A pocket in a robot's cast frame holds electronics, and its lid must keep out oil mist and carry a board with seven push buttons that a fitter presses from outside. From the lid's centre, the pocket opens 252 x 106 mm in a flat rim of 282 x 136, with M6 threads at x = -115, 0 and 115, y = ±60, under a 3 mm foam gasket that steel rings round the screws let the lid press to 2 mm; the button board hangs behind on four 3 mm studs at ±65, ±20, its buttons at y = 8 and x = -56 to 34 in steps of 18, and at 56. A 210 g battery hangs on two 4 mm studs at x = -100, y = ±36, and a finger guard outside, with a rubber skin under it that seals the buttons, takes two M4 screws at x = ±70, y = 8. Production is 1,500 robots a year, with one lid each.

The lid carries little, but it has to stay flat on its gasket between screws up to 120 mm apart and hold threads for the guard. Steel sheet of 3 mm does both, with M4 threads tapped straight through.

It is cut by laser in one pass, without bends: 282 x 138 mm with 26 mm corners, so it covers the pocket's rim. Six 6.6 mm holes take the M6 screws. Seven 12 mm holes let the buttons be pressed through the rubber skin.

Board and battery hang on studs pressed into plain 3 and 4 mm holes, with their nuts inside. All of it comes off with the lid, so the fitter gets at the board in his hand.

The sheet is S235, painted like the frame.

The model, in CadQuery:

```python
"""Board cover."""

import cadquery as cq

CLEAR = {3: 3.4, 4: 4.5, 5: 5.5, 6: 6.6, 8: 9, 10: 11, 12: 13.5, 16: 17.5, 20: 22}


def grid(across, high, at=(0, 0)):
    """The corners of a rectangle, anticlockwise."""
    return [(at[0] + i * across / 2, at[1] + j * high / 2) for i, j in ((-1, -1), (1, -1), (1, 1), (-1, 1))]


BUTTONS = [(18 * k - 56, 8) for k in range(6)]
ENABLE_BUTTON = (56, 8)
BRAKE_SCREWS = grid(130, 40)
GUARD_SCREWS = [(70, 8), (-70, 8)]  # only a fingertip reaches a button, and it works only together with the seventh
LID_SCREWS = [(x, z) for x in (-115, 0, 115) for z in (-60, 60)]
BATTERY_X = -100
BATTERY_LUGS = 72
BATTERY_STUDS = [(BATTERY_X, BATTERY_LUGS / 2), (BATTERY_X, -BATTERY_LUGS / 2)]

result = (
    cq.Workplane("XY")
    .rect(282, 138)
    .extrude(3)
    .edges("|Z")
    .fillet(26)
    .faces(">Z")
    .workplane(origin=(0, 0, 0))
    .pushPoints(LID_SCREWS)
    .hole(CLEAR[6])
    .pushPoints(BRAKE_SCREWS)
    .hole(3)
    .pushPoints(BATTERY_STUDS)
    .hole(4)
    .pushPoints([*BUTTONS, ENABLE_BUTTON])
    .hole(12)
    .pushPoints(GUARD_SCREWS)
    .hole(4)
)
```
